- Stands at each side of a boat's rudder frame and holds the top rail over the bottom rail: 20 a year.
- The rails' facing surfaces are 515 mm apart.
- At each end a 15 mm wide bracket lies against the post's inner face. It has two 3.3 mm holes, 10 and 21 mm from the rail, on the bracket's centre line.
- A rudder's hinge tube turns behind the post: 4.9 mm in radius, about an axis 17 mm aft of that line.
- Side force on the rudders loads each post with up to 21 N along its length and 4 N sideways at the top.
- Slipstream, sun and spray.

A flat strip would do for neither load. A strip 20 x 1.5 mm has a second moment of just 5.6 mm⁴ sideways. In aluminium, with its top free to sway, it would buckle at about 14 N even if both ends held firm. Adding a 10 mm leg raises the second moment to about 306 mm⁴ for little weight, so the post is a 20 x 10 x 1.5 mm angle. About its weakest axis it still has 197 mm⁴, and buckles at about 500 N.

If both ends held firm, 4 N would bend it with 1.0 N m, which is about 26 MPa.

The wide leg faces outward and takes the brackets. It reaches 10 mm aft of the hole line, which leaves 2 mm to the hinge tube. The short leg points inward along the front edge, away from the rudder, and leaves room for a 15 mm bracket beside it.

The post is 515 mm long. Its 3.3 mm rivet holes are the same at both ends. Stock angle is sawn, drilled in a jig and anodised.

The model, in build123d:

```python
"""Side post. The origin is at mid-length, on the outer front corner: x runs aft, y inward and z along the post."""

from build123d import *

FRAME_LOW = 104
FRAME_HIGH = 619
FRAME_H = FRAME_HIGH - FRAME_LOW
ANGLE_T = 1.5
POST_W = 20
SIDE_POST_LEG = 10
RIVETS_Z = (10, 21)
RIVET_HOLE = 3.3


def angle_section(long, short, wall, bend=0):
    """An L with its outer corner at the origin; bend is the inner radius of a folded one."""
    with BuildSketch() as section:
        Polygon((0, 0), (long, 0), (long, wall), (wall, wall), (wall, short), (0, short), align=None)
        if bend:
            outer, inner = section.vertices().sort_by_distance((0, 0))[:2]
            fillet(outer, bend + wall)
            fillet(section.vertices().sort_by_distance(inner)[0], bend)
    return section.sketch


with BuildPart() as post:
    extrude(angle_section(POST_W, SIDE_POST_LEG, ANGLE_T), FRAME_H / 2, both=True)
    with Locations([Location((POST_W / 2, 0, s * (FRAME_H / 2 - z)), (90, 0, 0)) for s in (-1, 1) for z in RIVETS_Z]):
        Hole(RIVET_HOLE / 2)

result = post.part
```
